Hire staff swap packs between flights, so a holder under the aircraft's frame must take a 60 × 17 × 14 mm, 28 g battery without tools and keep it there in a crash. From the centre of the frame's underside, X forward, the fixings are four M2 nuts at (±8, ±8). Two screw heads, 4 mm wide and 1.6 mm high, project down at X ±18.4. The pack is centred on X 0, pressed against a 30 × 10 × 1.5 mm silicone pad by a strap 10 mm wide and 0.8 mm thick, pulled to 15 N. The holder also carries the craft's XT30 plug, 5.2 × 10.2 mm in section, on the left, facing back. Yearly need: 300.

Nose-first crashes throw the pack forward, so a 1.6 mm wall stands at X 30 and overlaps its front by 5.6 mm. The strap's two legs press the pack on the pad with 30 N, and the friction resists sliding back.

I sinter the tray in PA12, lying flat so that the layers run along its rails; 300 a year would hardly repay a mould with the plug's loop across its pull. The deck is 2 mm thick and cut open toward both ends to save mass. The strap runs through a 1.1 mm deep channel between deck and frame, which leaves 0.9 mm of deck beneath it.

Cheeks 17.8 mm apart guide the pack in from below, with flared edges. They stop short of the middle 23 mm, where the four countersunk screws go in. Rings of 4.8 mm bore surround the two projecting screw heads and keep the pack off them. A 4 mm long loop, 0.3 mm larger than the plug, holds the XT30 for gluing.

CAD program (build123d, mm):

```python
"""Battery holder. An open tray: the pack goes in from below between flared cheeks, against a stop at the nose, and the strap runs over its deck.
X points forward and Y left. Heights count from the top of the frame's 2 mm plate, so its underside, where the holder sits, is at Z -2."""

from math import hypot, sqrt
from build123d import *

HIGH = (Align.CENTER, Align.CENTER, Align.MAX)
PLATE = 2
STACK = 26                      # whoop board pattern, four M2
LUG_R = STACK / sqrt(2)         # the same screws, counted along and across the craft
HOLDER_SQUARE = 16              # 16 x 16 pattern, with M2 press nuts
M2_CLEAR = 2.2
BATTERY, BATTERY_R = (60, 17, 14), 2
HOLDER_L, HOLDER_PAD, HOLDER_WALL, HOLDER_TAIL = 30, 2, 1.3, -27
HOLDER_PLAY, LOOP_PLAY, LOOP_W = 0.8, 0.3, 4
CHEEK_H, STOP_H, STOP_T, RAIL_W, FLARE = 7, 9, 1.6, 3.4, 0.6
HOLDER_HEAD = 4.5
HEAD_SUNK = 0.4
HOLDER_EAR_D = 7
COLLAR_BORE = 4.8               # round the heads of the nose and tail screws, to keep the pack off them
CUSHION, SQUEEZE = (HOLDER_L, 10, 1.5), 0.1         # drawn free
STRAP_W, STRAP_T, STRAP_PLAY = 10, 0.8, 0.6         # pulled to 15 N it presses any pack on the pad with 30 N; the pack then slips back at about 40 N
BATTERY_TOP = -PLATE - HOLDER_PAD - CUSHION[2] + SQUEEZE
BATTERY_Z = BATTERY_TOP - BATTERY[2] / 2
STRAP_TOP = -PLATE - STRAP_T - STRAP_PLAY / 2
HOLDER_Y = (BATTERY[1] + HOLDER_PLAY) / 2 + HOLDER_WALL
XT30_W = 5.2
XT30_H = 10.2
XT30_BODY = 5
XT30_AT = (HOLDER_TAIL + XT30_BODY, HOLDER_Y + (XT30_W + LOOP_PLAY) / 2,    # the pack's socket stands free behind the pack, for a full pinch
           -PLATE - HOLDER_WALL - (XT30_H + LOOP_PLAY) / 2)
TOP = BATTERY[2] / 2 + STRAP_T - BATTERY_Z          # the plate's top above the floor


def rounded_outline(corners):
    """A face from corners (x, y, radius)."""
    with BuildSketch(mode=Mode.PRIVATE) as outline:
        Polygon(*[c[:2] for c in corners], align=None)
        for r in sorted({c[2] for c in corners} - {0}):
            fillet([v for v in outline.vertices() if any(c[2] == r and hypot(v.X - c[0], v.Y - c[1]) < 1e-4 for c in corners)], r)
    return outline.sketch


def strap_bed(out=0):
    """The outline round the holder's deck and the pack, grown by this much."""
    side, bottom = BATTERY[1] / 2 + out, BATTERY_TOP - BATTERY[2] - out
    return rounded_outline([(-side, bottom, BATTERY_R + out), (side, bottom, BATTERY_R + out), (side, STRAP_TOP + out, 0.6 + out), (-side, STRAP_TOP + out, 0.6 + out)])


inside, front, loop = HOLDER_Y - HOLDER_WALL, BATTERY[0] / 2, XT30_AT[1:]
screws = GridLocations(HOLDER_SQUARE, HOLDER_SQUARE, 2, 2).locations
cheek = [(HOLDER_Y, 0), (HOLDER_Y, CHEEK_H), (inside + FLARE, CHEEK_H), (inside, CHEEK_H - 2 * FLARE), (inside, HOLDER_PAD)]
stop = [(0, 0), (0, STOP_H - 2 * FLARE), (FLARE, STOP_H), (STOP_T, STOP_H), (STOP_T, 0)]
with BuildPart() as holder:
    with BuildSketch(Plane.YZ.offset(HOLDER_TAIL)):
        Polygon(*[(y, -PLATE - down) for y, down in cheek + [(-y, down) for y, down in reversed(cheek)]], align=None)
    extrude(amount=front - HOLDER_TAIL, dir=(1, 0, 0))
    with BuildSketch(Plane.XZ):
        Polygon(*[(front + x, -PLATE - down) for x, down in stop], align=None)
    extrude(amount=HOLDER_Y, both=True)
    fillet(holder.edges().filter_by(Axis.Z).group_by(Axis.X)[-1], FLARE)
    with BuildSketch(Plane.XY.offset(-PLATE)):                  # the deck is open toward both ends
        for way, end in ((1, front - 1), (-1, -HOLDER_TAIL + RAIL_W)):
            with Locations((way * (HOLDER_L / 2 + end) / 2, 0)):
                RectangleRounded(end - HOLDER_L / 2, 2 * (HOLDER_Y - RAIL_W), 2)
    extrude(amount=-HOLDER_PAD, mode=Mode.SUBTRACT)
    with BuildSketch(Plane.XY.offset(-PLATE)):
        with Locations(*screws):
            Circle(HOLDER_EAR_D / 2)
        with PolarLocations((LUG_R + HOLDER_L / 2) / 2, 2):
            SlotCenterToCenter(LUG_R - HOLDER_L / 2, COLLAR_BORE + 2 * HOLDER_WALL)
        with PolarLocations(LUG_R, 2):
            Circle(COLLAR_BORE / 2, mode=Mode.SUBTRACT)
    extrude(amount=-HOLDER_PAD)
    with BuildSketch(Plane.YZ):                                 # way for the strap
        Rectangle(4 * HOLDER_Y, 2 * TOP)
        add(strap_bed(), mode=Mode.SUBTRACT)
    extrude(amount=(STRAP_W + STRAP_PLAY) / 2, both=True, mode=Mode.SUBTRACT)
    with BuildSketch(Plane.YZ.offset(HOLDER_TAIL)):             # loop for the XT30 plug
        with Locations(loop):
            RectangleRounded(XT30_W + LOOP_PLAY + 2 * HOLDER_WALL, XT30_H + LOOP_PLAY + 2 * HOLDER_WALL, 1.6)
            RectangleRounded(XT30_W + LOOP_PLAY, XT30_H + LOOP_PLAY, 1, mode=Mode.SUBTRACT)
    extrude(amount=LOOP_W)
    with Locations(*[Location((*tuple(s.position)[:2], -PLATE - HOLDER_PAD), (180, 0, 0)) for s in screws]):
        CounterSinkHole(M2_CLEAR / 2, HOLDER_HEAD / 2 + HEAD_SUNK, depth=HOLDER_PAD, counter_sink_angle=90)
    with Locations((0, 0, -PLATE - HOLDER_PAD)):                # the cheeks break off for the screws
        Box(HOLDER_SQUARE + HOLDER_EAR_D, 2 * HOLDER_Y, CHEEK_H, align=HIGH, mode=Mode.SUBTRACT)

result = holder.part
```
